- The operator's left hand pushes, pulls and turns a hanging 250 kg load by this part.
- It is welded to the front wall of a steel box. Datum: the box's lower edge; the wall is 230 mm high.
- A pendant takes up most of the wall. An upright strip 23 mm wide is left free beside it.
- The box's lower edge moves between 0.2 and 1.4 m above the floor, and the hand must find a hold at any height.
- Force: up to 150 N, in any direction and anywhere on the grip.
- Gloves are worn.
- 80 a year; box and handle are coated together.

The hand's height changes by more than a metre, so the grip is long and upright: 270 mm of straight tube, held near the top when the load is low and near the bottom when it is high.

A closed loop has no open ends to snag, and its back leg gives a long weld. It is bent from 20 × 2 mm S235 tube, which fits the 23 mm strip. The loop is 350 mm high and 112 mm wide, and stands from 22 mm below the datum to 328 mm above it. Between the legs 72 mm stay free for a gloved hand.

The worst push is at the grip's upper corner, 127 mm from where the box stops holding the back leg: 150 N × 127 mm = 19 N m, or 41 MPa.

All four bends have a 30 mm radius, so one tool makes them. The ends meet with a 1 mm gap, 153 mm up, where the weld to the box closes it.

CAD program (CadQuery, mm):

```python
"""Left handle. z = 0 lies 185 mm below the box's lower edge."""

import cadquery as cq

HANDLE_D = 20
HANDLE_WALL = 2
HANDLE_R = 30
HANDLE_W = 92
HANDLE_Z = {"left": (163, 513), "right": (220, 505)}

HANDLE_GAP = 1  # the loop is welded shut against its box


def handle_ends(side):
    return HANDLE_Z[side][0] + HANDLE_D / 2, HANDLE_Z[side][1] - HANDLE_D / 2


side = "left"

low, high = handle_ends(side)
start = (low + high + HANDLE_GAP) / 2

path = (
    cq.Workplane("XZ")
    .moveTo(0, start)
    .lineTo(0, high - HANDLE_R)
    .tangentArcPoint((HANDLE_R, HANDLE_R))
    .lineTo(HANDLE_W - HANDLE_R, high)
    .tangentArcPoint((HANDLE_R, -HANDLE_R))
    .lineTo(HANDLE_W, low + HANDLE_R)
    .tangentArcPoint((-HANDLE_R, -HANDLE_R))
    .lineTo(HANDLE_R, low)
    .tangentArcPoint((-HANDLE_R, HANDLE_R))
    .lineTo(0, start - HANDLE_GAP)
    .wire()
)

loop = (
    cq.Workplane("XY", origin=(0, 0, start))
    .circle(HANDLE_D / 2)
    .circle(HANDLE_D / 2 - HANDLE_WALL)
    .sweep(path)
)

result = loop
```
